This cover closes a micro servo's gear train, supports its shafts and mounts the servo. Datum: centre of the mounting face, x toward the lead, z up, mm.
- Mount: cut-out 23.5×12.5, two 2 mm screws 28.8 apart.
- Case below: 22.8×11.8; its 0.7-high lip and pegs fit an opening 21×10.
- Output, x=5.1: neck diameter 4.4, z=4.6–9. Wheel radius 5.18, z=3.5–7, recessed to diameter 6.5 above z=4.6.
- Lug on that wheel: 30° wide, radius 3.25–5.18, top z=7.65, toward +x at neutral. Stop it at ±95°.
- Steel pin, x=−1.4: diameter 1.2, tip z=8.4; pinion round it, radius 2.1, up to z=7.1.
- Wheels: radius 5.24 at x=5.1, z=0.5–1.3; radius 5.2 at x=−1.4, z=1.6–3.2.
- 40 N pushes output and pin apart at z=5.3.
- The arm sweeps above z=9.
- Case screws from below: 1.2 mm, x=±10.2, y=±4.7, tips z=4.
- Greased, damp air. 300,000 yearly.

The wheels nearly fill the width, so the 0.9 mm walls are scalloped round each one, down to about 0.55 mm. PA6 flows into walls that thin and stays tough, and the volume pays for a steel mould.

The side force acts at z=5.3, well below the roof. A bearing in the roof alone would let the shaft tilt, so a sleeve reaches down into the wheel's recess to z=4.7. Its 4.48 mm bore has a 3.8 mm land that starts below the force. The pin's tip sits in a blind 1.22 mm seat, deepened by a boss inside and a button outside. The button ends at z=8.9, just under the arm.

Two shoulders hang 0.65 mm from the tower's ceiling and overlap the lug by 0.5 mm. The tabs are 2 mm thick and 10 mm wide. Their holes are 2.2 mm: holes of 2 mm would leave the 2 mm mounting screws no clearance, and they could bite in the tab instead of drawing it down. Outside each hole 0.7 mm of tab is left. The case screws form their own threads in 1 mm pilot holes, 4.6 mm deep.

The model, in CadQuery:

```python
"""Top cover. Here z counts from the case's bottom face: the brief's datum, the mounting face, lies at z = 13.8."""

import math
import cadquery as cq

LENGTH, WIDTH, CORNER_R = 23, 12, 0.6  # at the lower seam, where the case is widest
DRAFT, WALL, EDGE_R, ROOM_R = 0.5, 0.9, 0.15, 0.3
LOWER_SEAM, UPPER_SEAM, ROOF, TOWER_TOP = 3.6, 13.8, 19.3, 22.4
TOWER_WALL = 0.8
CEILING, TOWER_CEILING = ROOF - WALL, TOWER_TOP - TOWER_WALL
ROOM_X, ROOM_Y = LENGTH / 2 - WALL, WIDTH / 2 - WALL
OUTPUT_X, PIN_X = 5.1, -1.4
LEAD_IN, FLARE = 0.3, 0.15  # the depth of a lead-in, and its width where a wall is too thin for 45 degrees
PLAY = 0.05
SNUG = 0.02
NECK_PLAY = 0.08
END_FLOAT = 0.1
TAB_SPAN, TAB_WIDTH, TAB_THICK, TAB_BLEND = 32.4, 10, 2, 0.9
MOUNT_PITCH, MOUNT_D = 28.8, 2.2  # clears the two 2 mm tapping screws of a micro servo mount
TOWER_R, LOBE_R, LOBE_X = 5.85, 2.95, -1.5
RING_D, RING_H, BUTTON_D, BUTTON_H = 5.8, 0.2, 2.4, 0.3
PIT_X, PIT_D, PIT_DEPTH, GATE_D = 0.5, 1.9, 0.3, 0.6
PANEL_X, PANEL_L, PANEL_W, PANEL_DEPTH = -8, 6, 10.4, 0.1
EJECTOR_X, EJECTOR_Y, EJECTOR_D, EJECTOR_DEPTH = 13, 3, 1.6, 0.05
TIP_GAP = 0.1  # between tooth tips and the cover
PIN_BOSS_D, PIN_BOSS_H = 2.4, 0.6
SLEEVE_D, SLEEVE_Z = 6.2, 18.5  # the output's bearing reaches down past the middle of its teeth
TRAVEL, OVERTRAVEL, LUG_ANGLE, STOP_H = 90, 5, 30, 0.65
SCREW_X = 10.2
SCREW_Y = 4.7
PILOT_D = 1
PILOT_DEPTH = 4.6
BOSS_R = 1.3
DECK_TOP, PAD_H = 13.2, 0.2  # the gear deck is sunk below the seam
WHEEL_2_TIP_R = 5.24
WHEEL_3_TIP_R = 5.2
PINION_3_TIP_R, OUTPUT_WHEEL_TIP_R = 2.1, 5.18
FACE_1 = 0.6
FACE_2 = 0.8
WHEEL_GAP = 0.3
GEAR_1_Z = DECK_TOP + PAD_H
GEAR_2_Z = GEAR_1_Z + FACE_1 + WHEEL_GAP
GEAR_3_Z = GEAR_2_Z + FACE_2 + WHEEL_GAP
PIN_D, PIN_L, PIN_Z = 1.2, 12, 10.2
NECK_D = 4.4
NECK_TOP = 22.8


def inset(z):
    """How far the drafted walls have drawn in at height z."""
    return abs(z - LOWER_SEAM) * math.tan(math.radians(DRAFT))


def polar(radius, degrees):
    return radius * math.cos(math.radians(degrees)), radius * math.sin(math.radians(degrees))


def within(x, y):
    """Selects what lies less than x and y from the middle of a sketch."""
    return cq.selectors.BoxSelector((-x, -y, -1), (x, y, 1))


def drafted(sketch, start, end, end_r):
    """The sketch, extruded from height start to height end, narrowing on the way, and rounded there by end_r."""
    prism = cq.Workplane("XY").placeSketch(sketch).extrude(end - start, taper=DRAFT)
    return prism.faces(">Z").edges().fillet(end_r).translate((0, 0, start))


def cylinder(x, z, d, height):
    """A round of diameter d that stands on (x, 0, z), or hangs from it if height is negative."""
    return cq.Workplane("XY", origin=(x, 0, z)).circle(d / 2).extrude(height)


def outline_sketch(z):
    """The case's outline at height z."""
    return (
        cq.Sketch()
        .rect(LENGTH - 2 * inset(z), WIDTH - 2 * inset(z))
        .vertices()
        .fillet(CORNER_R - inset(z))
        .reset()
    )


def tower_sketch():
    """The tower's outline: a round about the output and a lobe over the gear pin, blended by CORNER_R."""
    blend_y = LOBE_R + CORNER_R
    angle = math.degrees(math.asin(blend_y / (TOWER_R + CORNER_R)))
    blend_x = OUTPUT_X - polar(TOWER_R + CORNER_R, angle)[0]
    dx, dy = polar(CORNER_R, (90 + angle) / 2)
    mid_x, mid_y = blend_x + dx, blend_y - dy
    dx, end_y = polar(TOWER_R, angle)
    end_x = OUTPUT_X - dx
    return (
        cq.Sketch()
        .segment((LOBE_X, -LOBE_R), (blend_x, -LOBE_R))
        .arc((mid_x, -mid_y), (end_x, -end_y))
        .arc((OUTPUT_X + TOWER_R, 0.0), (end_x, end_y))
        .arc((mid_x, mid_y), (blend_x, LOBE_R))
        .segment((LOBE_X, LOBE_R))
        .arc((LOBE_X - LOBE_R, 0.0), (LOBE_X, -LOBE_R))
        .assemble()
    )


def inside_sketch(less=0):
    """What the walls and the four screw bosses leave free."""
    reach = LENGTH / 2 - SCREW_X + BOSS_R + less
    return (
        cq.Sketch()
        .rect(2 * (ROOM_X - less), 2 * (ROOM_Y - less))
        .rarray(LENGTH, WIDTH, 2, 2)
        .rect(2 * reach, 2 * reach, mode="s")
        .reset()
        .vertices(within(SCREW_X, SCREW_Y))
        .fillet(BOSS_R)
        .reset()
        .vertices(">X or <X or >Y or <Y")
        .fillet(ROOM_R)
        .reset()
    )


def top_cover_skin():
    blend_span = LENGTH + 2 * TAB_BLEND - CORNER_R
    tabs = (  # blended into the case's corners
        cq.Sketch()
        .rect(TAB_SPAN, TAB_WIDTH)
        .rect(blend_span - 2 * TAB_BLEND, TAB_WIDTH + 4 * TAB_BLEND)
        .clean()
        .reset()
        .vertices(within(LENGTH / 2, WIDTH / 2))
        .fillet(TAB_BLEND)
        .reset()
        .vertices(">X or <X")
        .fillet(CORNER_R)
        .reset()
        .rect(2 * TAB_SPAN, TAB_WIDTH + 2 * CORNER_R, mode="i")
        .reset()
        .vertices(">Y or <Y")
        .fillet(EDGE_R)
        .reset()
    )
    skin = (
        drafted(tabs, UPPER_SEAM, UPPER_SEAM + TAB_THICK, EDGE_R / 2)
        .union(drafted(outline_sketch(UPPER_SEAM), UPPER_SEAM, ROOF, EDGE_R))
        .union(drafted(tower_sketch(), CEILING, TOWER_TOP, EDGE_R))
    )
    # ring round the shaft
    skin = skin.union(cylinder(OUTPUT_X, TOWER_TOP, RING_D, RING_H).faces(">Z").edges().fillet(RING_H / 2))
    pit_r = (PIT_D**2 / 4 + PIT_DEPTH**2) / (2 * PIT_DEPTH)
    skin = skin.cut(cq.Workplane("XY", origin=(PIT_X, 0, TOWER_TOP - PIT_DEPTH + pit_r)).sphere(pit_r))
    skin = skin.union(cylinder(PIT_X, TOWER_TOP, GATE_D, -WALL / 2))
    # button over the gear pin
    button = cylinder(PIN_X, TOWER_TOP - PIT_DEPTH, BUTTON_D, BUTTON_H + PIT_DEPTH)
    skin = skin.union(button.faces(">Z").edges().fillet(BUTTON_H / 2))
    panel = (  # label panel
        cq.Workplane("XY", origin=(PANEL_X, 0, ROOF))
        .rect(PANEL_L, PANEL_W)
        .extrude(-PANEL_DEPTH)
        .edges("|Z")
        .fillet(CORNER_R)
    )
    return skin.cut(panel)


cover = top_cover_skin()
cover = cover.cut(drafted(inside_sketch(inset(UPPER_SEAM)), UPPER_SEAM, CEILING, EDGE_R))  # gear room

# Each large wheel runs in a scallop of the side walls; the last stage runs in the tower
for x, tip_r, top in (
    (OUTPUT_X, WHEEL_2_TIP_R, GEAR_3_Z + END_FLOAT),
    (PIN_X, WHEEL_3_TIP_R, CEILING),
    (OUTPUT_X, OUTPUT_WHEEL_TIP_R, TOWER_CEILING),
    (PIN_X, PINION_3_TIP_R, TOWER_CEILING),
):
    radius = tip_r + TIP_GAP
    cover = cover.cut(
        cq.Solid.makeCone(
            radius + inset(top) - inset(UPPER_SEAM), radius, top - UPPER_SEAM, cq.Vector(x, 0, UPPER_SEAM)
        )
    )

# stop shoulders, which also stiffen the roof round the sleeve
shoulder_r = TOWER_R - WALL / 2
shoulder_angle = 360 - 2 * (TRAVEL + OVERTRAVEL) - LUG_ANGLE
sector = (
    cq.Workplane("XY", origin=(OUTPUT_X, 0, TOWER_CEILING))
    .polyline([(0, 0)] + [polar(2 * shoulder_r, 180 + k * shoulder_angle / 2) for k in (-1, 0, 1)])
    .close()
    .extrude(-STOP_H)
)
shoulders = (
    cq.Workplane("XY", origin=(OUTPUT_X, 0, TOWER_CEILING))
    .circle(shoulder_r)
    .circle(RING_D / 2)
    .extrude(-STOP_H)
    .intersect(sector)
    .cut(cylinder(PIN_X, TOWER_CEILING, 2 * (PINION_3_TIP_R + TIP_GAP + PLAY), -STOP_H))
)
cover = cover.union(shoulders)

# blind seat of the gear pin
seat_r = (PIN_D + SNUG) / 2
cover = (
    cover.union(cylinder(PIN_X, TOWER_CEILING, PIN_BOSS_D, -PIN_BOSS_H))
    .cut(cylinder(PIN_X, PIN_Z + PIN_L + PLAY, 2 * seat_r, -2 * WALL))
    # the pin's point does the rest
    .cut(cq.Solid.makeCone(seat_r + FLARE, seat_r, FLARE, cq.Vector(PIN_X, 0, TOWER_CEILING - PIN_BOSS_H)))
)

# plain bearing of the output; its end takes a pull on the shaft
bore_r = (NECK_D + NECK_PLAY) / 2
sleeve_end = cq.Vector(OUTPUT_X, 0, SLEEVE_Z)
cover = (
    cover.union(
        cq.Workplane(
            obj=cq.Solid.makeCone(
                SLEEVE_D / 2 - inset(TOWER_CEILING) + inset(SLEEVE_Z),
                SLEEVE_D / 2,
                TOWER_CEILING - SLEEVE_Z,
                sleeve_end,
            )
        )
    )
    .cut(cylinder(OUTPUT_X, SLEEVE_Z, 2 * bore_r, NECK_TOP - SLEEVE_Z))
    .cut(cq.Solid.makeCone(bore_r + LEAD_IN, bore_r, LEAD_IN, sleeve_end))
)

seam = cq.Workplane("XY", origin=(0, 0, UPPER_SEAM))
cover = cover.cut(
    seam.pushPoints([(-MOUNT_PITCH / 2, 0), (MOUNT_PITCH / 2, 0)]).circle(MOUNT_D / 2).extrude(TAB_THICK)
)
# marks of the ejector pins
cover = cover.cut(seam.rarray(2 * EJECTOR_X, 2 * EJECTOR_Y, 2, 2).circle(EJECTOR_D / 2).extrude(EJECTOR_DEPTH))
# pilot holes of the case screws
cover = cover.cut(seam.rarray(2 * SCREW_X, 2 * SCREW_Y, 2, 2).circle(PILOT_D / 2).extrude(PILOT_DEPTH))
for x in (-SCREW_X, SCREW_X):
    for y in (-SCREW_Y, SCREW_Y):
        cover = cover.cut(
            cq.Solid.makeCone(PILOT_D / 2 + FLARE, PILOT_D / 2, LEAD_IN, cq.Vector(x, y, UPPER_SEAM))
        )

result = cover
```
